Six of these hold a rover's battery tray above its floor frame.

- Below: the flat top of a 20 mm wide slot rail. The slot is 6.2 mm wide and 6.2 deep, and the screw stands on its centreline.
- In the slot: an M5 nut whose thread lies 0.3 to 4.7 mm below the rail's top.
- Above: the tray, 2.28 mm sheet. Nuts and screw ends hang up to 4.2 mm below it.
- Between the rails a cross bar rises 15 mm above the rail tops. The tray and all that hangs from it must stay clear of the bar.
- Screws: M5 × 30, from above through the tray.
- Load: about 13 kg on six points, on rough ground.
- 12 pieces a year.

Height is the whole question. The bar takes 15 mm and the screw ends 4.2, so 19.2 mm is the least that keeps them apart wherever they lie. I choose 22.5 mm, which leaves 3.3 mm for flexing of the tray.

That height also suits the screw: 30 − 2.28 − 22.5 = 5.2 mm enters the rail. It fills the nut's thread, which ends at 4.7, and stops 1 mm above the slot's floor.

The outside is 16 mm, so the piece, less its chamfer, bears on 4.6 mm of rail on each side of the slot yet stays within the 20 mm face. The bore is 5.5 mm for the M5 screw. It is turned from 6061 bar, parted off and faced to length, so that all six hold the tray flat. The edges have 0.3 mm chamfers.

The part in build123d (millimetres):

```python
"""Tray spacer."""

import math
from build123d import *

TRAY_SPACER = (5.5, 16, 22.5)  # bore, outside, height: the battery tray stands clear of the cross bar
DOWN = (Align.CENTER, Align.CENTER, Align.MAX)


def frame(origin=(0, 0, 0), z=(0, 0, 1), x=None):
    """A place with its z axis, and its x axis if that matters."""
    return Location(Plane(origin, x_dir=x or ((0, 1, 0) if abs(z[0]) > 0.9 else (1, 0, 0)), z_dir=z))


def circle_of(pcd, count, z, way=1, start=None):
    """Places on a bolt circle, looking along +z or -z."""
    turns = [math.radians((180 / count if start is None else start) + k * 360 / count) for k in range(count)]
    return [frame((pcd / 2 * math.cos(t), pcd / 2 * math.sin(t), z), (0, 0, way)) for t in turns]


def drill(places, d, depth):
    with Locations(*places):
        Cylinder(d / 2, depth, align=DOWN, mode=Mode.SUBTRACT)


def profile(*points):
    """Half a section in the XZ plane through (radius, z); a third number chamfers that corner."""
    corners = []
    for before, (r, z, *cut), after in zip((points[-1], *points), points, (*points[1:], points[0])):
        here = Vector(r, z)
        corners += [here + (Vector(*other[:2]) - here).normalized() * cut[0] for other in (before, after)] if cut else [here]
    return Plane.XZ * Face(Wire.make_polygon(corners))


def ring(bore, outside, length, holes=None):
    with BuildPart() as part:
        revolve(profile((bore / 2, 0, 0.3), (outside / 2, 0, 0.3), (outside / 2, length, 0.3), (bore / 2, length, 0.3)), Axis.Z)
        if holes:
            drill(circle_of(holes[0], holes[1], length), holes[2], length)
    return part.part


result = ring(*TRAY_SPACER)
```
